- Job: hold two cable conduits upright inside the pedestal of a painting robot, where they rise into its column.
- Neighbours: two parallel rails of mild steel tube, 31.75 mm high, with 215.6 mm between their inner faces. The part bridges them at mid-height.
- Datum: the middle of that gap, x toward one rail. One Ø24 conduit passes at x = +25 on one side of the part, the other at x = −30 on the opposite side. Their centres may lie 19 to 25 mm off the part's centre line.
- Each conduit sits in a bought P-clip for an M5 screw. The clip's hole is 22 mm from the conduit's centre, measured outward along x, and the conduit's centre stands 13.3 mm off the clip's seat.
- Load: 100 N from a pulled cable, in any direction.
- Paint mist gets in from below.
- 150 a year.

The part is a short bridge with two screw holes, so a length of 15.875 mm square S235 bar does the job. It is sawn to 215.55 mm to fill the gap and welded to both rails, then painted with the frame.

With 100 N at mid-span, the bending stress is 100 × 215.6 / 4 / 667 mm³ ≈ 8 MPa. Strength does not set the section. The clips do: they need flat, opposite faces and enough depth for a thread. Half the bar plus 13.3 mm puts each conduit 21.2 mm off the centre line, inside the allowed band.

The M5 holes lie at x = 25 + 22 = 47 and x = −30 − 22 = −52. Both are tapped right through, across the bar. That needs no nuts, which would be hard to hold inside a pedestal, and either side can take a clip. A folded strip would weigh less but would need weld nuts.

CAD program (CadQuery, mm):

```python
"""Cable bar."""

import cadquery as cq

SQUARE_BAR = 15.875
LEG = 44.45
CROSS_RAIL_X = 130
CABLE_BAR_CLIPS = (25, -30)
CLIP_TAB = 22

CABLE_BAR_L = 2 * CROSS_RAIL_X - LEG
BAR_TAPS = [(x + side * CLIP_TAB, 0) for x, side in zip(CABLE_BAR_CLIPS, (1, -1))]

result = (
    cq.Workplane("XY")
    .box(CABLE_BAR_L, SQUARE_BAR, SQUARE_BAR)
    .copyWorkplane(cq.Workplane("XZ", origin=(0, -SQUARE_BAR / 2, 0)))
    .pushPoints(BAR_TAPS)
    .hole(5)
)
```
